This rail guides the right-hand carrier of a car window regulator and turns its ropes. Sizes are from mid-length: x outward from the line through the pulleys' centres, h up from the underside's 1200 mm curve, carried on to the ends, and square to it.

- Glass curve: 1200 mm radius, crown up.
- Door: two M6 points at ±258 mm, on pads leaning 10.1 degrees. Each takes a stud with a 9.85 mm hexagon.
- Pulleys on the studs: 44 mm across, rope circle 40. Each 1.5 mm rope leaves toward mid-length, 34 degrees inboard.
- A sheath fitting, 11 mm across with a 5.7 mm spigot, bears on the rail 30 mm past each pulley's tangent point, 7 mm above the underside, with 500 N. It latches from below.
- Slider: runs on a flange with its top at h 12, edge at x 37.5 and upright face at x 26.5. Its lips have flat tops, level with h 9.65 at its middle, and lie within 27 mm of there.
- Rubber bumper at the track's lower end: 3 mm stud at x 33, h 6; 255 N.
- Length under 630 mm. Wet, -40 to +85 °C. 50,000 a year.

One pressing can be track, pulley bracket and sheath stop, so I use S355 strip, blanked, formed, pierced after forming so the holes stay true, and electrocoated.

The sheet is 1.9 mm. The flange's underside is then at 10.1 mm. The bow drops it 0.30 mm at 27 mm from the slider's middle, which leaves about 0.15 mm over the lips. A bead 2.2 mm high stiffens the floor. From 212 mm along the bow the floor runs straight, which gives the pads' 10.1 degrees.

Round part of each pulley a wall stands 23 mm from the axis. The 1.0 mm gap to the rim is too small for the rope to escape. The wall runs on beside the rope and, with a flap opposite, forms a channel whose end bears the fitting. The flap takes about half the 500 N, so it is 11 mm long and starts at a round relief of 2.5 mm radius instead of a sharp notch. A 2.7 mm hole in the channel's floor takes the latch. The track ends in a wall drawn down to the floor, which carries the bumper.

CAD program (FreeCAD, mm):

```python
"""Right rail."""

import FreeCAD as App
import Part
from FreeCAD import Vector
from math import copysign, cos, degrees, radians, sin, tan

UPPER = 1
LOWER = -1
BOW = 1200
PULLEY_S = 260
ROPE_R = 20
GROOVE_H = 7
SHEET, BEND_R, DIE_R = 1.9, 1.6, 4  # the sheet's thickness, its inside bend radius, and the die's radius above a wall
WEB_X, TRACK_X, TRACK_H = 26.5, 37.5, 12  # the Z-shaped track that the slider wraps
TRACK_TOP, RAIL_FOOT = 273, [(TRACK_X, -257), (35.5, -260), (35.5, -272), (21.5, -272)]
STOP_S, STOP_H, STOP_R, STOP_HOLE = -246, 6, 2.4, 3  # the track ends in a wall that is drawn down to the floor and bears the bumper
SEAT_S = 212  # from here the floor runs straight, which aims each pulley at its rope
BEAD_X, BEAD_W, BEAD_H, BEAD_SLOPE, BEAD_S, BEAD_RUNOUT_R = 8, 7, 2.2, 30, 213, 70
ARM_ANGLE, NECK_R, NECK_Y = 34, 45, 22
GUARD_R, GUARD_H, GUARD_START = 23, 12, {UPPER: 5.5, LOWER: -3}  # the wall round each pulley, closer to its rim than the rope is thick
ARM_L, FLAP_AT, FLAP_LEAN = 30, 19, 6  # the wall and a flap form a channel along the rope, whose end bears the sheath; it is lengthened for the flap
NOTCH = 2.5  # a relief at the start of the wall
SCALLOP_R, SCALLOP_X = 2.5, 19  # the flap bears half of the sheath's thrust, so its relief is round; it runs on under the pulley to the neck
LATCH_HOLE, LATCH_AT = 2.7, 10  # in the channel's floor, for the end fitting's barb
SLOT_W, SLOT_L, SLOT_AT, JIG_HOLE, JIG_AT = 6.5, 18, (19, 21), 4, (25.5, -5.5)  # about the lower pulley
AXLE_HEX = 10
BUMPER_X = 33


def slope(run, angle):
    return abs(run) * tan(radians(angle))


def frame(x, y, z, axis=(0, 0, 1), angle=0):
    return App.Placement(Vector(x, y, z), App.Rotation(Vector(*axis), angle))


def on_bow(x, s, h=0):
    return frame(0, 0, -BOW, (1, 0, 0), -degrees(s / BOW)) * frame(x, 0, BOW + h)


def seat(end):
    """The rail's flat underside at a pulley's centre."""
    return on_bow(0, end * SEAT_S) * frame(0, end * (PULLEY_S - SEAT_S), 0)


def lobe(end):
    """A seat, turned so that its rope leaves along +y, at x = end * ROPE_R."""
    return seat(end) * frame(0, 0, 0, (0, 0, 1), 180 - ARM_ANGLE if end == UPPER else ARM_ANGLE)


def plan(end, x, y, h=SHEET):
    """A point of a lobe seen from above, x toward the rope."""
    point = lobe(end).multVec(Vector(end * x, y, h))
    return Vector(point.x, point.y, 0)


def placed(body, location):
    body = body.copy()
    body.Placement = location * body.Placement
    return body


def polygon(points):
    return Part.Face(Part.makePolygon([*points, points[0]]))


def rounded(corners):
    """A polygon whose corners are pairs of a point and its fillet radius."""
    bends = []
    for i, (point, radius) in enumerate(corners):
        back = (corners[i - 1][0] - point).normalize()
        ahead = (corners[(i + 1) % len(corners)][0] - point).normalize()
        half = back.getAngle(ahead) / 2
        reach = radius / tan(half)
        middle = point + (back + ahead).normalize() * (radius / sin(half) - radius)
        bends.append((point + back * reach, middle, point + ahead * reach))
    edges = []
    for i, bend in enumerate(bends):
        edges.append(Part.makeLine(bends[i - 1][2], bend[0]))
        if corners[i][1]:
            edges.append(Part.Arc(*bend).toShape())
    return Part.Face(Part.Wire(edges))


def radius_arc(start, end, radius):
    """An arc that bulges to the left of its chord, or to the right if the radius is negative."""
    chord = end - start
    sagitta = abs(radius) - (radius**2 - (chord.Length / 2) ** 2) ** 0.5
    left = Vector(-chord.y, chord.x, 0).normalize()
    return Part.Arc(start, (start + end) * 0.5 + left * copysign(sagitta, radius), end).toShape()


def stop_face():
    """The bumper's seat on the upright wall that ends the track, z along its hole."""
    return App.Placement(on_bow(BUMPER_X, STOP_S, STOP_H).Base, App.Rotation(Vector(1, 0, 0), 90))


def bowed(section, s0, s1):
    """A section in XZ, run along the bow."""
    return placed(section.revolve(Vector(0, 0, -BOW), Vector(1, 0, 0), degrees((s1 - s0) / BOW)), on_bow(0, s1))


def under_floor(h, straight=SEAT_S):
    """All that lies under this height of a bow that runs out straight."""
    section = polygon([Vector(-100, 0, h - 60), Vector(100, 0, h - 60), Vector(100, 0, h), Vector(-100, 0, h)])
    floor = bowed(section, -straight, straight)
    for end in (UPPER, LOWER):
        floor = floor.fuse(placed(section.extrude(Vector(0, end * 110, 0)), on_bow(0, end * straight)))
    return floor


def bead(lift):
    """The stiffening bead, which dives into the floor before each pulley."""
    top, half, foot = BEAD_H + lift, BEAD_W / 2 + lift * tan(radians(BEAD_SLOPE / 2)), (BEAD_H + 3) / tan(radians(BEAD_SLOPE))
    section = rounded([
        (Vector(BEAD_X - half - foot, 0, lift - 3), 0),
        (Vector(BEAD_X + half + foot, 0, lift - 3), 0),
        (Vector(BEAD_X + half, 0, top), 2 + lift),
        (Vector(BEAD_X - half, 0, top), 2 + lift),
    ])
    body = bowed(section, -SEAT_S, SEAT_S)
    level = (BEAD_S - SEAT_S) * (1 - BEAD_RUNOUT_R / BOW)  # the bead follows the straight floor up to its runout
    for end in (UPPER, LOWER):
        straight = section.extrude(Vector(0, end * level, 0))
        runout = section.revolve(Vector(0, 0, -BEAD_RUNOUT_R), Vector(-end, 0, 0), 20)
        tail = straight.fuse(placed(runout, frame(0, end * level, 0)))
        body = body.fuse(placed(tail, on_bow(0, end * SEAT_S)))
    return body


def meeting(solid, first, second):
    """The solid's upper edges in which the skins of two others meet, inside the rail's width and length."""
    skins = [body.Shells[0] for body in (first, second)]

    def shared(edge):
        p = edge.valueAt(edge.getParameterByLength(edge.Length / 2))
        if p.x >= 55 or p.y >= 290 or p.z <= -40:
            return False
        return all(skin.distToShape(Part.Vertex(p))[0] < 0.01 for skin in skins)

    return [edge for edge in solid.Edges if shared(edge)]


def track(lift):
    """All that lies under the track: web, flange and end wall."""
    back = SHEET - lift
    x, y = WEB_X + back, stop_face().Base.y - lift
    walls = Part.makeBox(40, 550, 90, Vector(x, y, -60))
    corner = [edge for edge in walls.Edges if all(v.X < x + 0.01 and v.Y < y + 0.01 for v in edge.Vertexes)]
    walls = walls.makeFillet(STOP_R + lift, corner)
    flange = under_floor(TRACK_H - back, 310)
    body = walls.common(flange)
    return body.makeFillet(BEND_R + lift, meeting(body, walls, flange))


def wall_section(lift, x, lean=0):
    """All that lies under a floor, a wall at x, and the die's radius above the wall's top."""
    back, rise = SHEET - lift, GUARD_H + DIE_R
    foot = x + back * tan(radians(45 - lean / 2))
    return rounded([
        (Vector(x - 3, 0, -9), 0),
        (Vector(x + 50, 0, -9), 0),
        (Vector(x + 50, 0, lift + rise), 0),
        (Vector(foot + slope(rise, lean), 0, lift + rise), DIE_R + lift),
        (Vector(foot, 0, lift), BEND_R + back),
        (Vector(x - 3, 0, lift), 0),
    ])


def lobe_walls(end, lift):
    """All that lies under a pulley's guard and under the flap beside its rope."""
    section, spare, gap = wall_section(lift, GUARD_R), lift + 0.3, GUARD_R - ROPE_R
    guard = section.revolve(Vector(0, 0, 0), Vector(0, 0, -1), 130).fuse(section.extrude(Vector(0, 50, 0)))
    flap = wall_section(lift, gap - slope(GROOVE_H - SHEET, FLAP_LEAN), FLAP_LEAN).extrude(Vector(0, 40, 0))
    places = [lobe(end), lobe(end) * frame(end * ROPE_R, 50, 0, (0, 0, 1), 180)]
    start, tip, rim = GUARD_START[end] - spare, ARM_L + 6 + spare, 42 + spare
    outlines = [
        [(start, -rim), (rim, -rim), (rim, tip), (start, tip)],
        [(11 - spare, FLAP_AT - spare), (ROPE_R, FLAP_AT - SCALLOP_R), (ROPE_R, tip), (11 - spare, tip)],
    ]
    walls = []
    for wall, place, outline in zip((guard, flap), places, outlines):
        if end == LOWER:
            wall = wall.mirror(Vector(0, 0, 0), Vector(1, 0, 0))
        upright = polygon([plan(end, *p) + Vector(0, 0, -60) for p in outline]).extrude(Vector(0, 0, 90))
        walls.append(placed(wall, place).common(upright))
    return walls


def rail_form(lift):
    """All that lies under the sheet's lower face (lift 0) or upper face (lift SHEET)."""
    floor, back = under_floor(lift), SHEET - lift
    form = floor
    for raised, radius in ((track(lift), BEND_R), (bead(lift), 2)):
        form = form.fuse(raised)
        form = form.makeFillet(radius + back, meeting(form, floor, raised))
    return form.multiFuse(lobe_walls(UPPER, lift) + lobe_walls(LOWER, lift))


def rail_outline():
    """All that lies inside the trim line, seen from above."""
    floor_r, edge_r, rim = GUARD_R - BEND_R - 1, GUARD_R + SHEET, GUARD_R + 7
    scallop = [(SCALLOP_X - SCALLOP_R, FLAP_AT), (SCALLOP_X, FLAP_AT - SCALLOP_R), (SCALLOP_X - SCALLOP_R, FLAP_AT - 2 * SCALLOP_R)]
    halves = []
    for end in (UPPER, LOWER):
        wall, notch = GUARD_START[end], GUARD_START[end] - NOTCH
        throat, start = plan(end, 0, NECK_Y), plan(end, notch, -((edge_r**2 - notch**2) ** 0.5))
        neck = Vector(0, throat.y - end * (NECK_R**2 - (NECK_R + throat.x) ** 2) ** 0.5, 0)
        corner = [(TRACK_X, TRACK_TOP), (19, TRACK_TOP)] if end == UPPER else RAIL_FOOT
        lobe_edge = [(notch, -floor_r), (wall, -floor_r), (wall, -rim), (rim, -rim), (rim, ARM_L, GROOVE_H), (12, ARM_L, GROOVE_H),
                     (12, FLAP_AT), scallop[0]]
        relief = Part.Arc(*[plan(end, *p) for p in scallop]).toShape()

        # an arc that leaves the scallop tangentially and ends at the neck
        leave = plan(end, *scallop[2])
        tangent = relief.tangentAt(relief.LastParameter)
        chord = throat - leave
        toward = Vector(chord).normalize()
        middle = leave + (tangent + toward) * (chord.Length / 2 / (1 + tangent.dot(toward)))

        side = [neck, Vector(0, 0, 0), Vector(TRACK_X, 0, 0), *[Vector(*p) for p in corner]]
        wire = Part.Wire([
            *Part.makePolygon([start, *[plan(end, *p) for p in lobe_edge]]).Edges,
            relief,
            Part.Arc(leave, middle, throat).toShape(),
            radius_arc(throat, neck, end * NECK_R),
            *Part.makePolygon(side).Edges,
            radius_arc(side[-1], start, -end * edge_r),
        ])
        halves.append(placed(Part.Face(wire).extrude(Vector(0, 0, 100)), frame(0, 0, -50)))
    return halves[0].fuse(halves[1])


def rail_holes():
    return [
        (seat(LOWER) * frame(*JIG_AT, 0), JIG_HOLE),
        (stop_face(), STOP_HOLE),
        *[(lobe(end) * frame(end * ROPE_R, LATCH_AT, 0), LATCH_HOLE) for end in (UPPER, LOWER)],
    ]


def make_right_rail():
    rail = rail_form(SHEET).cut(rail_form(0)).common(rail_outline())
    hex_r = AXLE_HEX / cos(radians(30)) / 2
    hexagon = [Vector(hex_r * cos(radians(a)), hex_r * sin(radians(a)), -3) for a in range(0, 360, 60)]
    for end in (UPPER, LOWER):
        above = Part.makeBox(90, 80, 20, Vector(WEB_X - 90, -40, GUARD_H))
        axle = polygon(hexagon).extrude(Vector(0, 0, 6))
        rail = rail.cut(placed(above, seat(end))).cut(placed(axle, seat(end)))
    slot = Part.makeBox(SLOT_W, SLOT_L, 6, Vector(SLOT_AT[0] - SLOT_W / 2, SLOT_AT[1] - SLOT_L / 2, -3))
    rail = rail.cut(placed(slot, seat(LOWER)))
    for place, d in rail_holes():
        rail = rail.cut(placed(Part.makeCylinder(d / 2, 5, Vector(0, 0, -2.5)), place))
    return rail.removeSplitter()


result = make_right_rail()
Part.show(result)
```
